- Horizontal member in the face of a pipe rack, between two neighbouring uprights at an upper shelf level.
- Uprights: 160 mm square, 1,640 apart between centres. Datum is the face of one of them.
- Shelf plates: 12 thick, welded to the aisle-side face with their centres 56 mm from each upright. Each plate's root reaches 160 below the beam's top.
- Load: a shelf holds 50.5 kN. If a stiff pipe rests on the middle one of its three stations alone, one plate brings 25.3 kN, acting 325 mm out from the beam's face.
- The joint to the uprights is made in the works, before painting.
- Quantity: 160 a year. Indoor use.

The shelf plate twists this beam more than it bends it. Taken about the middle of a 160-wide beam, 25.3 kN acts at 405 mm and gives 10.2 kN m. An open channel or I-section is weak in twist, so I use a closed hollow section in S355, 160 × 180 × 10. Its wall shear is 10.2 kN m / (2 × 150 × 170 × 10), about 20 MPa. The plates stand only 56 mm from the uprights, so the load soon leaves the beam.

The width equals that of the uprights, which keeps the face flush. The 180 height backs a shelf plate's root all the way down; the rounded upper corner leaves 145 of its 160 to weld. 160 × 180 is not a common stock size, so the section must be ordered to size from a tube mill, with outer corners of 15.

The length is the clear gap, 1,640 − 160 = 1,480, with two square saw cuts. Welding closes both ends, so one 6 mm vent is drilled in the underside, 40 from an end, to let hot air out.

The part in build123d (millimetres):

```python
"""Middle bay beam, drawn along Z from the face of one upright at Z = 0, with its top toward +Y."""

import functools
from build123d import *

RACK_BEAM = (160, 180, 10)
TUBE_CORNER = 1.5  # outer corner radius, in walls
VENT_D, VENT_AT = 6, 40  # vent of a tube that is welded shut
POST, BEAM_H = RACK_BEAM[:2]
STATION_PITCH = 1640  # between the uprights' centres
MID_BAY_L = STATION_PITCH - POST
S355 = "structural steel S355"
WHITE = "#e8e8e6 paint"
BOTTOM = (Align.CENTER, Align.CENTER, Align.MIN)
pieces = {}


def piece(name, **facts):
    """Enters a piece in the parts list; its shape is built once."""
    def enter(function):
        function = functools.cache(function)
        function.title, pieces[name] = name, facts
        return function
    return enter


def made(name, material, finish):
    return piece(name, folder=name.lower().replace(" ", "_"), material=material, finish=finish)


def wall_hole(section, face, along, d, across=0, through=False, tap=None):
    """A hole into one face ("+X", "-Y", ...) of a tube that lies along Z: through its near wall, or through both."""
    sign, k = (1 if face[0] == "+" else -1), "XY".index(face[1])
    at, way = [across, across, along], [0, 0, 0]
    at[k], way[k] = sign * section[k] / 2, -sign
    return {"at": at, "along": way, "d": d, "depth": section[k] if through else section[2], "pitch": tap}


def vent(section, face="-Y"):
    return wall_hole(section, face, VENT_AT, VENT_D)


def tube(section, length, holes=()):
    """A sawn length of hollow section along Z, with its drilled holes."""
    w, h, wall = section
    with BuildPart() as p:
        with BuildSketch():
            RectangleRounded(w, h, TUBE_CORNER * wall)
            RectangleRounded(w - 2 * wall, h - 2 * wall, (TUBE_CORNER - 1) * wall, mode=Mode.SUBTRACT)
        extrude(amount=length)
        for hole in holes:
            with Locations(Plane(hole["at"], z_dir=hole["along"])):
                Cylinder(hole["d"] / 2, hole["depth"], align=BOTTOM, mode=Mode.SUBTRACT)
    return p.part


BEAM_HOLES = [vent(RACK_BEAM)]


@made("Middle bay beam", S355, WHITE)
def make_middle_bay_beam():
    return tube(RACK_BEAM, MID_BAY_L, BEAM_HOLES)


result = make_middle_bay_beam()
```
